In our serving robot a cable trunk crosses an open slit between two steel plates, and it needs a lining there. Take the lower plate's top face as zero. That plate is 4 mm thick; the upper one runs from 40 to 44. A lidar scans through the slit, so whatever stands in it should be narrow. A 16 mm post stands there already, and the trunk passes close behind it.

The bundle is 8 mm thick, but its plug, about 25 × 12 mm, has to go through as well. Drinks get spilled on the upper plate and must not run down to the electronics below. The plates' cut edges are sharp. There is no load beyond the pull of the cables. 1,000 a year.

The plug decides the section. A round pipe that passes 25 × 12 mm needs a bore of 28 mm and, with the same wall, is 31 mm wide from every side. Standard rectangular PVC tube of 20 × 40 mm with 1.5 mm walls leaves 17 × 37 mm inside and is only 20 mm wide from front and rear. The lidar sees it aslant, about 40 mm wide, so to the lidar the round pipe would be the narrower. But the post hides part of either, and the pipe would free only about 1° of the scan. It would also leave the plug 0.3 mm of play across its corners, where the tube leaves 5 mm at the tightest. So the tube stays.

It is sawn to 57 mm and its edges are broken. No tool is needed for a straight piece of stock.

The length follows from the plates. The tube starts 1 mm below the lower plate, so the cables rub on plastic and not on a cut steel edge. It ends 8 mm above the upper plate, so a puddle there has to rise 8 mm before it can run in. Silicone in the lower plate's slot holds and seals it.

The model, in OpenSCAD:

```openscad
// Cable duct. Lines the trunk's way through both steel plates.
//
// Heights are measured from the ground; the lower plate's top face, zero in the brief, is at 211.

$fn = 96;

PLATE = 4;
DECK_Z = 251;
ROOF_Z = 207;  // ROOF_Z is the underside of the lower plate, DECK_Z that of the upper one; the duct needs no others
DECK_TOP = DECK_Z + PLATE;
DUCT_SIZE = [20, 40];
DUCT_Z = [ROOF_Z - 1, DECK_TOP + 8];

module rounded(size, radius, grow = 0) {
    offset(r = radius + grow)
        square([size[0] - 2 * radius, size[1] - 2 * radius], center = true);
}

translate([0, 0, DUCT_Z[0]])
    linear_extrude(height = DUCT_Z[1] - DUCT_Z[0])
        difference() {
            rounded(DUCT_SIZE, 2);
            rounded(DUCT_SIZE, 2, -1.5);
        }
```
